Two flexible blades on a robot vacuum's main roller flick grit off hard floors. Radii count from the roller's axis. The hard roller has straight slots, 4.2 mm wide from radius 4.5 to 6.9, with a mouth 2 mm wide out to radius 8.2. It is 117 mm long, and discs of 26 mm diameter are cemented on its ends after the blades are in. The floor lies at radius 20 and the surrounding housing at radius 22. Below the roller is a guard, and the long edges of its opening come to radius 21.7. The roller turns at 1,200 rpm on floors that may be gritty or damp. That makes 100,000 blades a year.

The section never changes along the roller, so the blade is an extruded TPE profile cut to 117 mm. A mould would add cost and no function.

The foot is a T, 3.8 mm wide and 2.1 mm high, with a 1.7 mm neck. It slides in from the end, and an extruded TPE profile of this size varies by about 0.2 mm either way. A foot 4.1 mm wide with a 1.9 mm neck would have only 0.05 mm at each side, so many blades would jam. At the sizes chosen, the largest blades still slide in, with at least 0.1 mm to spare across foot and neck, and the smallest foot still reaches 0.8 mm behind each of the slot's lips, which hold it against being thrown or pulled out. The end discs cover the slots, so the blade needs no glue.

The blade tapers from 1.7 mm at the neck to 1.1 mm at the tip. The root stays firm, and the tip bends where it meets the floor. It reaches radius 20.5: half a millimetre into a hard floor, so it wipes without loading the motor much, and stays clear of the housing by 1.5 mm and of the guard by 1.2 mm.

The model, in CadQuery:

```python
"""Roller blade."""

import cadquery as cq

ROLLER_Z = 20
BLADE_R = ROLLER_Z + 0.5
CORE_L = 117


def blade_section(reach=BLADE_R):
    half = [(4.75, 1.9), (6.85, 1.9), (6.85, 0.85), (9, 0.85), (reach, 0.55)]  # foot and neck leave room in the slot for the extrusion's scatter
    return [(x, -y) for x, y in half] + half[::-1]


def make_roller_blade():
    return cq.Workplane("XY").polyline(blade_section()).close().extrude(CORE_L)


result = make_roller_blade()
```
